An electric cylinder hangs from its customer's machine by this one piece. It takes 25.5 kN in push and pull, and 38 kN at the drive's torque limit.

Take the centre of its rear face as datum, Z forward. Behind it sits a guide head, 130 mm square, with an 84.9 mm nose that stands 9 mm into the flange. Four M12 x 80 cap screws at (±52, ±52) go through flange and head. The head is 36 mm thick, and the screws need 24 mm of thread in the barrel beyond it.

The customer's plate lies flat on the front face and is held by six M12 screws at X = ±81, Y = 0 and ±48.5. A 56 mm rod comes out through the middle. Nothing may stand proud of the front face. Workshop air with splashes; 300 a year.

This is a plate in bending. Each row of customer's screws takes half of 38 kN, 29 mm outside the tie screws.

The weakest section is across the 85 mm opening, where a width of 130 mm leaves 45 mm of metal. At 32 mm thick the stress is 19,100 x 29 / (45 x 32² / 6) = 72 MPa, easy for C45. Aluminium would carry it too, but would bend three times as far.

The tie screws sit in counterbores 19 mm wide and 13 deep. Their 12 mm heads end 1 mm below the face, and 25 mm of thread reaches the barrel.

The length is 190 mm, which leaves 14 mm from the centres of the outer holes to the edge. These holes are 13 mm. The opening fits the head's nose with 0.1 mm of play.

It is milled from sawn plate in two set-ups and zinc-plated against splashes.

The part in build123d (millimetres):

```python
"""Front flange."""

from build123d import *

LEAD_IN = 0.5
CLEAR = {3: 3.4, 4: 4.5, 5: 5.5, 6: 6.6, 8: 9, 10: 11, 12: 13.5}
TIE_HOLES = [(x, y) for x in (-52, 52) for y in (-52, 52)]
TIE_SINK_D = 19
TIE_SINK = 13
NOSE_D = 85
FLANGE_L, FLANGE_W, FLANGE_T = 190, 130, 32
MOUNT_D, MOUNT_HOLES = 13, [(x, y) for x in (-81, 81) for y in (-48.5, 0, 48.5)]
UP = (Align.CENTER, Align.CENTER, Align.MIN)
CUT = Mode.SUBTRACT


def on_top(places, z):
    return [Pos(x, y, z) for x, y in places]


def rims(builder, *circles):
    """The round edges of a part with these (diameter, z)."""
    return [e for e in builder.edges().filter_by(GeomType.CIRCLE)
            if any(abs(2 * e.radius - d) < 1e-3 and abs(e.arc_center.Z - z) < 1e-3 for d, z in circles)]


class Steps(BasePartObject):
    """A hole down from each place, in steps of (diameter, depth)."""

    def __init__(self, *steps):
        first, *rest = [Solid.make_cylinder(d / 2, depth, Plane((0, 0, 0), z_dir=(0, 0, -1))) for d, depth in steps]
        super().__init__(first.fuse(*rest) if rest else first, mode=CUT)


with BuildPart() as flange:
    Box(FLANGE_L, FLANGE_W, FLANGE_T, align=UP)
    Hole(NOSE_D / 2)
    with Locations(MOUNT_HOLES):
        Hole(MOUNT_D / 2)
    with Locations(on_top(TIE_HOLES, FLANGE_T)):
        Steps((TIE_SINK_D, TIE_SINK), (CLEAR[12], FLANGE_T))
    chamfer(flange.edges().group_by(Axis.Z)[-1], LEAD_IN)
    chamfer(flange.faces().sort_by(Axis.Z)[0].outer_wire().edges() + rims(flange, (NOSE_D, 0)), LEAD_IN)

result = flange.part
```
